Drives one rubber track of a mini excavator. Two per machine, 1,000 a year.

Requirements, from the wheel's axis:
- Track: 60 mm pitch, 14 links to one turn of the wheel. Its inner face runs at a radius of 126 mm. The belt is 20 mm thick, with a hole in each link 34 mm along the track and 26 mm across.
- Hub: spigot 110 mm in diameter and 20 mm long; flange face of 170 mm with eight M12 threads on a radius of 70 mm. The bolts come from the side away from the hub.
- Torque 637 Nm either way, or 4.8 kN at the track.
- Runs in mud, sand and stones without lubrication, and must resist abrasion.

Sand between tooth and track wears this wheel out, so it is laser-cut from 450 HB wear plate. That is hard as delivered and needs no heat treatment.

The plate is 20 mm thick, which leaves 3 mm on each side in the track's 26 mm holes. The rim, at 126 mm radius, carries the belt. Fourteen teeth rise to 143 mm, so they reach 17 mm into the 20 mm belt without coming through. Each is about 24 mm wide at the rim and tapers to a tip with 5 mm corners, which lets it find a 34 mm hole that arrives slightly early or late.

If one tooth took the whole pull at its tip, its root would see 4,800 N × 17 mm / 1,890 mm³ = 43 MPa. A 110.4 mm bore centres the wheel on the hub, and eight 13 mm holes take the bolts.

CAD program (FreeCAD, mm):

```python
"""Sprocket."""

import FreeCAD as App
import Part
from FreeCAD import Vector

TEETH = 14
WHEEL_R = 126
SPROCKET_T = 20
TOOTH_R = 143
HUB_SPIGOT = 110
HUB_BOLT_R = 70
HUB_BOLTS = 8

Z = Vector(0, 0, 1)

outline = Part.makePolygon([
    Vector(WHEEL_R - 6, -14, 0),
    Vector(TOOTH_R, -6, 0),
    Vector(TOOTH_R, 6, 0),
    Vector(WHEEL_R - 6, 14, 0),
    Vector(WHEEL_R - 6, -14, 0),
])
tooth = Part.Face(outline).extrude(Vector(0, 0, SPROCKET_T))
tip_edges = [
    e for e in tooth.Edges
    if e.BoundBox.XMin > TOOTH_R - 0.1 and e.BoundBox.ZLength > SPROCKET_T / 2
]
tooth = tooth.makeFillet(5, tip_edges)

wheel = Part.makeCylinder(WHEEL_R, SPROCKET_T)
wheel = wheel.multiFuse(
    [tooth.rotated(Vector(), Z, i * 360 / TEETH) for i in range(TEETH)]
).removeSplitter()

# first tooth on +Y
wheel = wheel.rotated(Vector(), Z, 90)

holes = [Part.makeCylinder((HUB_SPIGOT + 0.4) / 2, SPROCKET_T + 2, Vector(0, 0, -1))]
bolt_hole = Part.makeCylinder(13 / 2, SPROCKET_T + 2, Vector(HUB_BOLT_R, 0, -1))
for i in range(HUB_BOLTS):
    holes.append(bolt_hole.rotated(Vector(), Z, i * 360 / HUB_BOLTS))

result = wheel.cut(holes)
Part.show(result)
```
